- Shaft of a drone motor that turns anticlockwise seen from above; 4,000 a year.
- Datum: the motor's mounting face, z up.
- Two 684 bearings, 4 mm bore, at z 3 to 7 and 9.4 to 13.4. Inner rings are 5.6 mm outside; the fixed shields begin at 6 mm. The shaft must slide in by hand.
- Rotor hub: 5.00 mm bore, z 16.2 to 20.5, fixed for good.
- Propeller: 5 mm bore, z 20.5 to 28.5, centred by a land at z 23 to 26 and changed by hand.
- M5 flanged lock nut above it, 7.1 mm high, whose nylon ring needs full thread.
- Below the lower bearing: a rubber ring squeezed to 0.8 mm, a 0.5 mm washer and an M2.5 x 4 screw.
- Load: 11 N up, 0.125 N m, 26,000 rpm, propeller strikes.
- Damp grass.

Strikes try to bend this shaft, and grass wets it, so I choose 420 stainless: turned, hardened, and ground on its seats.

From below, the journal is 3.99 mm, which slides through both bearings. A step of 5.2 mm, 0.6 high, rests on the upper inner ring alone; the 6.5 mm collar above it would rub the shield. That collar carries the rotor hub against the nut's clamp. The hub's seat is 5.03 mm, a press fit. The propeller's seat is 4.98 mm up to z 26.5, so the propeller slides on and is centred on ground steel, not on thread.

The M5 thread starts 2 mm below the nut and ends in a 0.4 mm bevel just above it, so the nylon ring grips full thread. It is right-handed, which tightens the nut against the spin.

A 2.05 mm bore runs right through to save weight, and is tapped M2.5 for 5 mm at the bottom.

CAD program (CadQuery, mm):

```python
"""Shaft RH. Both hands have this shape; only the M5 thread differs."""

import cadquery as cq

BEARING_BORE = 4
LOW_BEARING = 3
TUBE_TOP = 13.4
PRESS = 0.03
JOURNAL_PLAY = 0.01
BELL_ROOF = 16.2
SEAT_Z = 20.5
SHAFT_D, THREAD_Z, SHAFT_TIP, PROP_PLAY = 5, 26.5, 0.4, 0.02  # M5 x 0.8 propeller shaft
COLLAR_D, ABUTMENT_D, ABUTMENT_H = 6.5, 5.2, 0.6  # the collar takes the nut's clamp, its step the inner ring alone
ORING_SQUEEZED = 0.8
CENTRE = 1.3
SHAFT_END = LOW_BEARING - ORING_SQUEEZED
RETAINER_D = 2.5
RETAINER_DRILL = 2.05
RETAINER_TAPPED = 5
PROP_HUB_H = 8
NUT_H = 7.1
SHAFT_TOP = SEAT_Z + PROP_HUB_H + NUT_H + SHAFT_TIP  # the full thread runs right through the nut and its nylon ring


def half_section(points):
    """Radius and height of a turned piece, ready to revolve about z."""
    return cq.Workplane("XZ").polyline(points).close()


def shaft_profile():
    journal, seat, prop = (BEARING_BORE - JOURNAL_PLAY) / 2, (SHAFT_D + PRESS) / 2, (SHAFT_D - PROP_PLAY) / 2
    collar = [(ABUTMENT_D / 2, TUBE_TOP), (ABUTMENT_D / 2, TUBE_TOP + ABUTMENT_H), (COLLAR_D / 2, TUBE_TOP + ABUTMENT_H), (COLLAR_D / 2, BELL_ROOF)]
    return [(journal - 0.2, SHAFT_END), (journal, SHAFT_END + 0.2), (journal, TUBE_TOP), *collar, (seat, BELL_ROOF), (seat, SEAT_Z - 0.5), (prop, SEAT_Z),
            (prop, THREAD_Z), (SHAFT_D / 2, THREAD_Z), (SHAFT_D / 2, SHAFT_TOP - SHAFT_TIP), (SHAFT_D / 2 - SHAFT_TIP, SHAFT_TOP)]


result = (
    half_section([(0, SHAFT_END), *shaft_profile(), (CENTRE, SHAFT_TOP), (0, SHAFT_TOP - CENTRE)])
    .revolve(360, (0, 0, 0), (0, 1, 0))
    .faces("<Z")
    .workplane(origin=(0, 0, SHAFT_END))
    .cboreHole(RETAINER_DRILL, RETAINER_D, RETAINER_TAPPED)
)
```
